This is the pressure shell of a three-way valve, 500 a year, for 16 bar (test 24) and mild chemicals up to 130 °C; its datum is the centre of a Ø110 ball that is lowered in from above, rests on a 2 mm washer under its flat at −41 and turns in a bush Ø28 × 12 below that. Ports point to 0°, 135° and 225°; along each slides a seat carrier of Ø81.85 with a collar of Ø100 at 111 to 115 that floats 1 mm either way, followed by an elbow with a Ø182 flange at 122, a spigot Ø127.9 × 6 on an O-ring 109 × 2.5, and four M16 studs on Ø150. The cover's spigot, Ø125.9, ends at +80 on an O-ring 121 × 2.5, with six M10 studs on Ø140.

The shell has to hold pressure, guide three carriers and let the ball in from the top. I cast it in 304 by the lost-wax process, which gives the bowl and three necks in one piece, then machine the fits, joint faces and holes.

The cavity is Ø113, so the Ø110 ball passes. With an outside of Ø126 the wall is 6.5 mm, and the hoop stress at 24 bar is 2.4 × 113 / 13 = 21 MPa. The necks are Ø96 round the Ø82 bore, 7 mm of wall.

The two branch flanges are 90° apart. Their backs lie at 104, more than their radius of 91, so about 19 mm stays free between them. Each recess has a closed O-ring groove in its floor, and the spigot bottoms on the metal beside it. The six-sided top flange is 12 mm thick and tapped M10 right through. Fillets of 4 blend necks and flanges into the bowl.

CAD program (CadQuery, mm):

```python
"""Body."""

import math
import cadquery as cq

TRAVEL = 135
PORTS = (0, TRAVEL, -TRAVEL)
BOWL_D, NECK_D, BLEND = 126, 96, 4
CAVITY_D = 113
JOINT_D, JOINT_BACK, JOINT_FACE, JOINT_GAP = 182, 104, 120, 2
JOINT_PCD, JOINT_M = 150, 16
SPIGOT_D, SPIGOT_L = 128, 6  # each spigot bottoms in its recess, metal on metal, while the flanges stay apart; nuts at 80 N m
RECESS_AT = JOINT_FACE + JOINT_GAP - SPIGOT_L
JOINT_GASKET, BONNET_GASKET = (109, 2.5), (121, 2.5)  # bore and cord; each lies in a closed groove and carries no stud load
LEAD_IN = 1
EDGE_BREAK = 0.5
TOP_UNDER, TOP_FACE = 72, 84
BONNET_PCD = 140
BONNET_M = 10
LOBE_R, SIDE_HOLLOW = 11, 2.5
BONNET_SPIGOT_D, BONNET_RECESS = 126, 80  # nuts at 25 N m; the joint then holds 480 N m by friction
BALL_UNDER = -41
FOOT_BUSH_D = 28
FOOT_BUSH_L = 12
THRUST_T = 2
FLOOR_BOSS_D = 42
FLOOR_Z = BALL_UNDER - THRUST_T
CARRIER_D = 82
CARRIER_COLLAR_D, CARRIER_COLLAR_T, CARRIER_FLOAT, CARRIER_LIFT = 100, 4, 1, 1
COLLAR_BACK = RECESS_AT - CARRIER_LIFT
NECK_BORE_END = FLOOR_BOSS_D / 2 + 5
COLLAR_ROOM_D, COLLAR_ROOM_AT = CARRIER_COLLAR_D + 1, COLLAR_BACK - CARRIER_COLLAR_T - CARRIER_FLOAT
CLEARANCE = {3: 3.4, 4: 4.5, 5: 5.5, 6: 6.6, 8: 9, 10: 11, 16: 17.5}
SQUEEZED = 0.8
GROOVE_WIDE = 1.25
ROOT_FILLET = 1.5


def disc(d, z0, z1, plane="XY"):
    """A round piece between two heights."""
    return cq.Workplane(plane).workplane(offset=z0).circle(d / 2).extrude(z1 - z0)


def circles(part, d, where=lambda centre: True):
    """The round edges of one diameter, chosen by their centres."""
    return part.edges("%CIRCLE").filter(lambda e: abs(e.radius() - d / 2) < 0.01 and where(e.arcCenter()))


def polar(r, angle):
    return r * math.cos(math.radians(angle)), r * math.sin(math.radians(angle))


PORT_PLANES = [cq.Plane(origin=(0, 0, 0), xDir=(0, 0, -1), normal=(*polar(1, angle), 0)) for angle in PORTS]


def port_discs(d, z0, z1):
    """The same disc on each port's axis."""
    return cq.Workplane("XY").newObject([disc(d, z0, z1, plane).val() for plane in PORT_PLANES])


def bowl(d, top):
    """A round-bottomed bowl, its seam midway between two ports."""
    return (
        cq.Workplane("XY")
        .sphere(d / 2, angle1=-90, angle2=0)
        .union(disc(d, 0, top))
        .rotate((0, 0, 0), (0, 0, 1), TRAVEL / 2)
    )


def bonnet_outline():
    """Six rounded corners round the studs, with slightly hollow sides."""
    corner = BONNET_PCD / 2 + LOBE_R + 2.8
    side = BONNET_PCD / 2 * math.cos(math.radians(30)) + LOBE_R - SIDE_HOLLOW
    outline = cq.Sketch()
    for angle in range(0, 360, 60):
        outline = outline.arc(polar(corner, angle - 30), polar(side, angle), polar(corner, angle + 30))
    return outline.assemble().vertices().fillet(LOBE_R).reset()


def body_casting():
    """The body's outside, and the cavity for the ball."""
    body = bowl(BOWL_D, TOP_UNDER).union(port_discs(NECK_D, 0, JOINT_BACK))
    # where the necks meet the bowl and each other
    body = (
        body.edges("not %LINE")
        .filter(
            lambda e: e.geomType() != "CIRCLE"
            or (abs(e.radius() - NECK_D / 2) < 0.01 and e.arcCenter().Length < JOINT_BACK - 1)
        )
        .fillet(BLEND)
    )
    body = body.union(port_discs(JOINT_D, JOINT_BACK, JOINT_FACE))
    body = circles(body, NECK_D, lambda c: c.Length > JOINT_BACK - 1).fillet(BLEND)
    body = circles(body, JOINT_D).chamfer(EDGE_BREAK)
    bonnet_flange = (
        cq.Workplane("XY")
        .workplane(offset=TOP_UNDER)
        .placeSketch(bonnet_outline())
        .extrude(TOP_FACE - TOP_UNDER)
        .faces("|Z")
        .edges()
        .chamfer(EDGE_BREAK)
    )
    body = body.union(bonnet_flange)
    body = circles(body, BOWL_D, lambda c: c.z > TOP_UNDER - 1).fillet(BLEND)

    cavity = bowl(CAVITY_D, TOP_FACE).cut(disc(FLOOR_BOSS_D, -CAVITY_D, FLOOR_Z))
    cavity = circles(cavity, FLOOR_BOSS_D, lambda c: c.z < FLOOR_Z - 1).fillet(ROOT_FILLET)
    return body, cavity


def gasket_groove(ring, z, plane="XY"):
    """The groove in a recess's floor; the pressure lays the ring against its outer wall."""
    outer, floor = ring[0] + 2 * ring[1], z - SQUEEZED * ring[1]
    inner = outer - 2 * GROOVE_WIDE * ring[1]
    return cq.Workplane(plane).workplane(offset=floor).circle(outer / 2).circle(inner / 2).extrude(z - floor)


outside, cavity = body_casting()
body = (
    outside.cut(cavity)
    .cut(disc(BONNET_SPIGOT_D, BONNET_RECESS, TOP_FACE))
    .cut(disc(FOOT_BUSH_D, FLOOR_Z - FOOT_BUSH_L, FLOOR_Z))
    .cut(port_discs(CARRIER_D, NECK_BORE_END, JOINT_FACE))
    .cut(port_discs(COLLAR_ROOM_D, COLLAR_ROOM_AT, JOINT_FACE))
    .cut(port_discs(SPIGOT_D, RECESS_AT, JOINT_FACE))
    .cut(gasket_groove(BONNET_GASKET, BONNET_RECESS))
)
for plane in PORT_PLANES:
    joint_studs = (
        cq.Workplane(plane)
        .workplane(offset=JOINT_BACK)
        .polarArray(JOINT_PCD / 2, 45, 360, 4)
        .circle(CLEARANCE[JOINT_M] / 2)
        .extrude(JOINT_FACE - JOINT_BACK)
    )
    body = body.cut(joint_studs).cut(gasket_groove(JOINT_GASKET, RECESS_AT, plane))

body = circles(body, CARRIER_D, lambda c: c.Length > JOINT_BACK).chamfer(LEAD_IN)
body = circles(body, SPIGOT_D, lambda c: c.Length > JOINT_FACE - 1).chamfer(EDGE_BREAK)
body = circles(body, FOOT_BUSH_D, lambda c: c.z > FLOOR_Z - 1).chamfer(EDGE_BREAK)
body = circles(body, BONNET_SPIGOT_D, lambda c: c.z > TOP_FACE - 1).chamfer(EDGE_BREAK)

bonnet_studs = (
    cq.Workplane("XY")
    .workplane(offset=TOP_UNDER - BLEND)
    .polarArray(BONNET_PCD / 2, 30, 360, 6)
    .circle(BONNET_M / 2)
    .extrude(TOP_FACE - TOP_UNDER + BLEND)
)
result = body.cut(bonnet_studs)
```
